- Covers the coupling and bearing end of a loader's reach slide against fingers and dropped bits. Datum: motor end of the slide's body, y toward the load; heights from its back.
- It rests on an end plate 70 wide, from y -7 to 0, top at 47, with two M3 threads at (±26, -3.5).
- The motor joint lies at y -32 and should be covered, as should a stop post that reaches y 30.
- The moving table, 74 wide, comes as near as y 40. The plate on it has its underside at 50 and sweeps over as far as y 19.
- A junction box stands alongside, from 27 outward at its nearest, its top at 30.
- Only a hand's touch loads it. It comes off for service.
- 10 a year.

Height decides this cover. It rests at 47 and a plate sweeps past at 50, so the sheet has less than 3 mm. I use 2.5 mm sheet, which leaves 0.5 mm. The plate stops 22.5 mm short of the screws, so it doesn't limit their heads; I use countersunk M3 only to keep the top smooth.

It is laser cut and both sides are bent down. 5052-H32 takes a 2.5 mm inside radius, where hard 6061 tends to crack. The hood is 80 mm wide outside and 75 inside, so it drops over the 70 mm end plate with 2.5 mm on each side. The skirts hang 14.5 mm, to a height of 32.5, and stop 2.5 above the junction box.

Along the slide it runs from y -45 to 31. That hides the motor joint and the stop post, and keeps 9 mm from the table at its nearest. Two screws hold it. With them out and the table run forward, it lifts straight off.

The part in build123d (millimetres):

```python
"""Y hood. y is the brief's; z starts at the underside of the sheet, which lies at the brief's height 47."""

from build123d import *

DOWN = (0, 0, -1)
CUT = Mode.SUBTRACT
CLEAR = {2.5: 2.9, 3: 3.4, 4: 4.5, 5: 5.5}
END_T = 7
HOOD_FROM, HOOD_TO, HOOD_W, HOOD_SKIRT, HOOD_T, HOOD_R, HOOD_SCREW = -45, 31, 80, 14.5, 2.5, 2.5, 26


def on_z(z, points):
    return [(x, y, z) for x, y in points]


HOOD_SCREWS = [(-HOOD_SCREW, -END_T / 2), (HOOD_SCREW, -END_T / 2)]


def extrusion(plane, outline, start, end, mode=Mode.ADD):
    """An outline of corners (u, v) or (u, v, radius), extruded along the plane's normal."""
    with BuildSketch(mode=Mode.PRIVATE) as sketch:
        corners = [p[:2] for p in outline]
        turning = sum(a[0] * b[1] - a[1] * b[0] for a, b in zip(corners, corners[1:] + corners[:1]))
        Polygon(*(corners if turning > 0 else corners[::-1]), align=None)
        for u, v, radius in (p for p in outline if len(p) == 3 and p[2]):
            fillet(sketch.vertices().sort_by_distance((u, v, 0))[0], radius)
    extrude(plane.offset(start) * sketch.sketch, end - start, dir=plane.z_dir, mode=mode)


def along_y(outline, y0, y1, mode=Mode.ADD):
    extrusion(Plane.XZ, outline, -y1, -y0, mode)


def symmetric(half):
    return half + [(-p[0], *p[1:]) for p in reversed(half)]


def pins(points, way, d, length, mode=Mode.ADD):
    with Locations(*(Plane(p, z_dir=way) for p in points)):
        Cylinder(d / 2, length, align=(Align.CENTER, Align.CENTER, Align.MIN), mode=mode)


def drill(points, way, d, depth):
    pins(points, way, d, depth, CUT)


def cone(points, way, d, small):
    with Locations(*(Plane(p, z_dir=way) for p in points)):
        Cone(d / 2, small / 2, (d - small) / 2, align=(Align.CENTER, Align.CENTER, Align.MIN), mode=CUT)


def clearance(points, way, m, thickness):
    drill(points, way, CLEAR[m], thickness)


def countersink(points, way, m, thickness):
    clearance(points, way, m, thickness)
    cone(points, way, 2.24 * m, m)


with BuildPart() as piece:
    outer, inner = HOOD_W / 2, HOOD_W / 2 - HOOD_T
    along_y(symmetric([(inner, 0, HOOD_R), (inner, -HOOD_SKIRT), (outer, -HOOD_SKIRT), (outer, HOOD_T, HOOD_R + HOOD_T)]), HOOD_FROM, HOOD_TO)
    countersink(on_z(HOOD_T, HOOD_SCREWS), DOWN, 3, HOOD_T)

result = piece.part
```
